We need the wetted core of a 3 inch slurry gate valve. It guides the gate, carries the seat, holds the packing, and keeps mildly acid stock (10.3 bar, 15.5 on test) off the iron body.

Datum: port centre, gate mid-plane. The gate is 82 × 6 mm with a 41 mm tip radius, concentric with the port when shut. Its 30° bevel faces the inlet; up to 9 kN drives it home.

End rings meet this part 8 mm toward the inlet (85 mm bore) and 11 mm toward the outlet (64 mm bore, 85.6 mm socket). On the outlet side sit a rubber (67 mm bore, foot 78.4 × 2 mm, back at 7.2 mm) and a retainer, 67.08 mm across, from 3.2 to 9.2 mm.

A wiper and packing fill 6.5 mm round the gate, from 100 mm up. The body's pocket is 101.2 × 25.2 mm, from 96.5 to 128 mm up. Pipe bolts pass 45.9 mm to each side. Yearly: 1,500.

One casting has to do all of this, since every joint would be another leak path. I choose 316, investment cast over a ceramic core. The box and boss are milled, and the seat is cut only after the rings are welded on.

The passage is 85 × 8 mm. Its side walls are 4 mm, but its ends only 2.5 mm, because the pipe bolts leave 0.9 mm beside them. I expect those ends to yield slightly on test.

A raised pad above the port guides the gate with 0.2 mm of play. Near the floor, two 14 mm wide jams lie on the cone of the gate's bevel and turn thrust into seat pressure. On the inlet side the port opens to the passage's full 85 mm, so solids wash out.

The seat groove has a 1.2 mm lip over the rubber's foot. The packing box is 95 × 19 × 28 mm with 3 mm walls, which the body's pocket backs 0.1 mm away.

The model, in OpenSCAD:

```openscad
/* Liner. The origin is the port's centre in the gate's mid-plane; -X is up and +Z points to the outlet. */

$fn = 180;
ROUND_FN = 48; // small rounds
EPS = 0.01;

BLEND = 3;
PAD_Z = 128;
// gate passage and its walls
SLOT_L = 85;
SLOT_W = 8;
END_T = 2.5;
SIDE_T = 4;
LINER_EDGE = 1;
SLOT_R = SLOT_L / 2;
LINER_X = SLOT_L / 2 + END_T;
LINER_Y = SLOT_W / 2 + SIDE_T;
BOSS_Y = 11;
// packing box
BOX_L = 95;
BOX_W = 19;
BOX_DEPTH = 28;
BOX_T = 3;
BOX_Z = PAD_Z - BOX_DEPTH;
// two jams
JAM_R = 35.5;
JAM_X = 22;
JAM_W = 14;
// the top guide keeps the gate on the upper arc of the seat
GUIDE_Z = 40;
GUIDE_R = 10;
GATE_R = 41;
GATE_T = 6;
// knife edge
BEVEL = 30;
BEVEL_DEPTH = 4;
BEVEL_R = 48.5;
BEVEL_X = GATE_R - BEVEL_R;
BEVEL_Z = BEVEL_DEPTH - GATE_T / 2;
BEVEL_RUN = 1 / tan(BEVEL);
PORT_R = 32;
GATE_PLAY = 0.2; // to the retainer and to the top guide
SEAT_Y = GATE_T / 2 + GATE_PLAY;
SEAT_R = 33.5;
SEAT_DEPTH = 4;
GROOVE_R = 37.5;
TOE_R = 39.5;
TOE_T = 2;
RETAINER_L = 6;
FAR = 120; // cuts run out to here

back = SEAT_Y + SEAT_DEPTH;
floor_z = SEAT_Y + RETAINER_L;

// Children turned along +X at the four corners of a rectangle.
module at_corners(x, y, z) {
    for (sy = [-1, 1], sz = [-1, 1])
        translate([x, sy * y, sz * z])
            rotate([0, 90, 0])
                children();
}

// Plate from x = -length to a round end about the origin, with rounded edges.
module round_plate(length, r, half_t, edge) {
    hull() {
        for (s = [-1, 1])
            translate([0, 0, s * (half_t - edge)])
                rotate_extrude()
                    translate([r - edge, 0])
                        circle(r = edge, $fn = ROUND_FN);
        at_corners(-length, r - edge, half_t - edge)
            cylinder(r = edge, h = 1, $fn = ROUND_FN);
    }
}

// Slot that is long in Y and runs along +X.
module slot(length, width, depth) {
    rotate([90, 0, 90])
        linear_extrude(depth)
            hull()
                for (s = [-1, 1])
                    translate([s * (length - width) / 2, 0])
                        circle(d = width);
}

module boss() {
    r = 0.8 * LINER_EDGE;
    rotate_extrude()
        polygon(concat(
            [[0, 0], [0, BOSS_Y]],
            [for (a = [90:-5:0]) [SLOT_R - r + r * cos(a), BOSS_Y - r + r * sin(a)]],
            [for (a = [180:5:270]) [SLOT_R + r + r * cos(a), LINER_Y + r + r * sin(a)]],
            [[SLOT_R + r, 0]]
        ));
}

// Fillet between the liner and the floor of the packing box.
module box_fillet() {
    box_end = BOX_DEPTH + BOX_T - PAD_Z;
    step = 7.5;
    for (a = [0:step:90 - step])
        hull()
            for (b = [a, a + step])
                at_corners(box_end - LINER_EDGE, LINER_X - LINER_EDGE, LINER_Y - LINER_EDGE)
                    cylinder(
                        r = LINER_EDGE * (2 - sin(b)),
                        h = LINER_EDGE * (2 - cos(b)),
                        $fn = ROUND_FN
                    );
}

// Their faces lie on the cone of the gate's bevel when the valve is shut.
module jams() {
    height = LINER_Y + BEVEL_Z + 1;
    difference() {
        intersection() {
            translate([0, 0, -LINER_Y])
                cylinder(r = SLOT_R + 1, h = height);
            union()
                for (y = [-JAM_X, JAM_X])
                    translate([0, y - JAM_W / 2, -LINER_Y])
                        cube([2 * SLOT_R, JAM_W, height]);
        }
        translate([0, 0, -LINER_Y - EPS])
            cylinder(r = JAM_R, h = height + 2 * EPS);
        translate([BEVEL_X, 0, BEVEL_Z - LINER_Y])
            cylinder(
                r1 = BEVEL_R - LINER_Y * BEVEL_RUN,
                r2 = BEVEL_R + 2 * BEVEL_RUN,
                h = LINER_Y + 2
            );
    }
}

module body() {
    difference() {
        union() {
            round_plate(BOX_Z, LINER_X, LINER_Y, LINER_EDGE);
            boss();

            // packing box
            translate([-PAD_Z, 0, 0])
                slot(BOX_L + 2 * BOX_T, BOX_W + 2 * BOX_T, BOX_DEPTH + BOX_T);
            box_fillet();
        }
        translate([-PAD_Z - EPS, 0, 0])
            slot(BOX_L, BOX_W, BOX_DEPTH + EPS);

        // gate passage
        round_plate(PAD_Z, SLOT_R, SLOT_W / 2, BLEND);
    }
}

module guide() {
    translate([-GUIDE_Z, 0, -SEAT_Y - SIDE_T])
        cylinder(r = GUIDE_R, h = SIDE_T);
}

// open to the full width of the passage on the inlet side
module port() {
    translate([0, 0, -LINER_Y - EPS])
        cylinder(r = SLOT_R, h = LINER_Y + EPS);
    translate([0, 0, -EPS])
        cylinder(r = PORT_R, h = FAR);
}

// seats of the rubber and the retainer, cut after welding
module seats() {
    rotate_extrude()
        polygon([
            [0, SEAT_Y],
            [GROOVE_R, SEAT_Y],
            [GROOVE_R, back - TOE_T],
            [TOE_R, back - TOE_T],
            [TOE_R, back],
            [SEAT_R, back],
            [SEAT_R, floor_z],
            [0, floor_z]
        ]);
}

difference() {
    union() {
        difference() {
            union() {
                body();
                guide();
            }
            port();
        }
        jams();
    }
    seats();
}
```
